A steel strap holds down a 17.5 kg lead-acid battery in a vehicle that drives over rubble. Something must fill the gap between strap and battery and keep the battery quiet.

- Datum: the centre of the battery's top, which is 242 mm long and 175 mm wide.
- The strap runs lengthwise over the centre. It is 40 mm wide, and screwed down its underside stands 4 mm above the battery.
- The terminals' niches begin 38 mm to one side of the centre line and must stay free.
- Shocks of 3 g can lift the battery with about 500 N.
- Damp, engine warmth, perhaps traces of acid.
- Twelve a year.

The gap is fixed at 4 mm by the strap's feet, but battery cases vary a little in height. A hard packer would rattle or crack the case, so I use closed-cell EPDM foam, which also doesn't soak up water and stands engine warmth and traces of acid. Neoprene foam won't do, since it gives off hydrogen chloride under the laser.

At 6 mm thick it is squeezed by a third when the strap goes down, which leaves pressure on a slightly low battery. The pad is 40 mm wide, like the strap, and so stays 18 mm clear of the terminal niches. It is 220 mm long and ends 11 mm short of the battery at each end.

A lifting shock of 500 N over 40 × 220 mm is 57 kPa on average. The strap is only 2 mm thick, and so even a load would bow it up by over 3 mm in the middle, however stiffly its ends are held. The pad is therefore squeezed hardest near its ends, and less in the middle. The outline is a plain rectangle with 3 mm corners, laser-cut from sheet without a tool, and glued under the strap so that it can't creep out.

The model, in FreeCAD:

```python
"""Battery pad, drawn unsqueezed.

The origin is the middle of its top, on the strap's underside, 4 mm above the battery; y runs along the strap.
"""

import FreeCAD as App
import Part
from FreeCAD import Vector


def block(x0, x1, y0, y1, z0, z1, r=0):
    """A box between two corners, its upright edges rounded by r."""
    box = Part.makeBox(x1 - x0, y1 - y0, z1 - z0, Vector(x0, y0, z0))
    if not r:
        return box
    upright = [e for e in box.Edges if e.BoundBox.XLength < 0.01 and e.BoundBox.YLength < 0.01]
    return box.makeFillet(r, upright)


STRAP_PAD = (40, 220, 6)


def make_battery_pad():
    wide, long, thick = STRAP_PAD
    return block(-wide / 2, wide / 2, -long / 2, long / 2, -thick, 0, 3)


result = make_battery_pad()
Part.show(result)
```
